Job: press a plane's blade onto its bed, hooked under a fixed pin and worked by an M3 × 0.5 thumbscrew through its own tail.

The datum is the point on the blade's top face where the front of this part must bear, 3.1 mm behind the cutting edge. From there, rearward along the blade and square to it:
- pin axis 7.4 mm back and 4.88 mm up, pin diameter 2.5 mm;
- the bed supports the blade as far as 20.2 mm back.

When clamped, the part's rear is tilted up 2.5° from the blade. When loosened it lies flat and must slide out rearward between blade and pin. Side walls stand 8.4 mm apart. Finger torque gives about 320 N at the screw. Shavings come up the blade against the front end and must be turned upward. It lives in damp hands, and we make 3,000 a year.

The gap under the pin is 4.88 − 1.25 = 3.63 mm, so the land ahead of the groove is 3.5 mm thick. Behind it, 4.0 mm gives the groove a rear wall to stop against the pin, and the M3 thread eight turns.

The groove is 7.6 mm from the nose, which puts it under the pin at the 2.5° tilt. Its 2.0 mm radius lets the bar rock on the pin. The screw hole is at 19.2 mm, so the screw presses where the bed still supports the blade.

Bending peaks under the groove. With 3.3 mm left there, it is 320 × 11.6 / (8 × 3.3² / 6) = 256 MPa. Half-hard C360 brass yields at about 310 MPa, does not rust and cuts freely.

The nose starts as a 45° ramp, 1 mm high, and curves on up to lift the shaving. The bar, 8.0 mm wide and 23.5 mm long, is milled from flat stock.

The part in OpenSCAD (millimetres):

```openscad
// Lever cap.

$fn = 96;

CAP_LENGTH = 23.5;
CAP_WIDTH = 8;
CAP_THICK = 4;
CAP_ARCH_R = 9;
NOSE_LENGTH = 2.9;
NOSE_R = 15;
FOOT = 1; // the nose starts as a 45 degree ramp for the shaving
GROOVE_AT = 7.6;
GROOVE_R = 2;
LAND_THICK = 3.5; // ahead of the groove
WAIST = 3.3; // the metal left under the pin carries the clamp's bending
SCREW_AT = 19.2;
THREAD_D = 3;

eps = 0.01;

// Points of a clockwise arc from p to q.
function radius_arc(p, q, r, steps = 24) =
    let (
        d = q - p,
        l = norm(d),
        c = (p + q) / 2 + sqrt(r^2 - l^2 / 4) * [d.y, -d.x] / l,
        from = atan2(p.y - c.y, p.x - c.x),
        to = atan2(q.y - c.y, q.x - c.x)
    )
    [for (i = [0:steps])
        let (a = from + (to - from) * i / steps)
        c + r * [cos(a), sin(a)]];

// A strip along +x whose far end is arched.
module arched_strip(length, width, radius) {
    side = length - radius + sqrt(radius^2 - width^2 / 4);
    polygon(concat(
        [[-eps, -width / 2], [-eps, width / 2]],
        radius_arc([side, width / 2], [side, -width / 2], radius)
    ));
}

module profile() {
    polygon(concat(
        radius_arc([FOOT, FOOT], [NOSE_LENGTH, LAND_THICK], NOSE_R),
        [
            [GROOVE_AT, LAND_THICK],
            [GROOVE_AT, CAP_THICK],
            [CAP_LENGTH + eps, CAP_THICK],
            [CAP_LENGTH + eps, 0],
            [0, 0]
        ]
    ));
}

module groove() {
    translate([GROOVE_AT, WAIST + GROOVE_R])
        circle(r = GROOVE_R);
}

module cap() {
    difference() {
        intersection() {
            translate([0, 0, -eps])
                linear_extrude(CAP_THICK + 2 * eps)
                    arched_strip(CAP_LENGTH, CAP_WIDTH, CAP_ARCH_R);
            rotate([90, 0, 0])
                linear_extrude(2 * CAP_WIDTH, center = true)
                    difference() {
                        profile();
                        groove();
                    }
        }
        translate([SCREW_AT, 0, -eps])
            cylinder(d = THREAD_D, h = CAP_THICK + 2 * eps);
    }
}

cap();
```
